If a robot's shoulder overruns its limits, this pin must stop it, first on a rubber buffer and then on metal, against a drive that can push with 92 N m. It sits 28 mm from the shoulder axis in the upper arm's aluminium cheek: measured inward from the cheek's outer face, a 10.2 mm counterbore is 2.2 mm deep, an 8 mm hole runs on to 19.5 mm, and a bolted flange, reaching 30 mm from the shoulder axis, covers most of the mouth. Beyond, in the inner link, a 9 mm wide groove holds the buffers down to 28.5 mm, and a deeper groove with metal ends goes on to 32.5 mm; worn buffers are changed in service, so the pin has to come out from outside, and 600 are made a year.

At 28 mm, 92 N m is 3,290 N on the pin's tip. The metal ends lie about 10.5 mm beyond the hole's mouth, so an 8 mm pin sees some 690 MPa there. If the aluminium yields a little and the support moves 3 mm back into the hole, it is near 900.

That calls for 42CrMo4 hardened to 48 HRC, which yields at about 1,400 MPa. Mild steel would bend. The pin is turned and tapped, then hardened and ground to 7.98 mm, a slip fit.

It is 29.5 mm long under the head. The tip reaches 3.2 mm into the deeper groove and stays 0.8 mm off its floor. On the soft casting that small contact gives about 140 MPa, which is to be tested.

The head, 10 mm across and 2 mm high, sets the depth and lies 0.2 mm below the covering flange. An M4 thread, 9 mm deep in the head's end, takes a screw to pull the pin out.

CAD program (OpenSCAD, mm):

```openscad
// Shoulder stop pin.

$fn = 96;

FIT = 0.02;
PIN = 8;
STOP_PIN = 29.5;
STOP_HEAD = [1, 2];
CHAMFER = 0.3;
eps = 0.01;

// (r, z) from the tip to the top; z = 0 is under the head.
r = (PIN - FIT) / 2;
head = PIN / 2 + STOP_HEAD[0];
tip = -STOP_PIN;
top = STOP_HEAD[1];
section = [[r - CHAMFER, tip], [r, tip + CHAMFER], [r, 0], [head, 0], [head, top]];

// Diameter and depth.
puller_thread = [PIN / 2, PIN + 1];

module stop_pin() {
    d = puller_thread[0];
    depth = puller_thread[1];
    difference() {
        rotate_extrude()
            polygon(concat([[0, tip]], section, [[0, top]]));
        translate([0, 0, top - depth])
            cylinder(d = d, h = depth + eps);
    }
}

stop_pin();
```
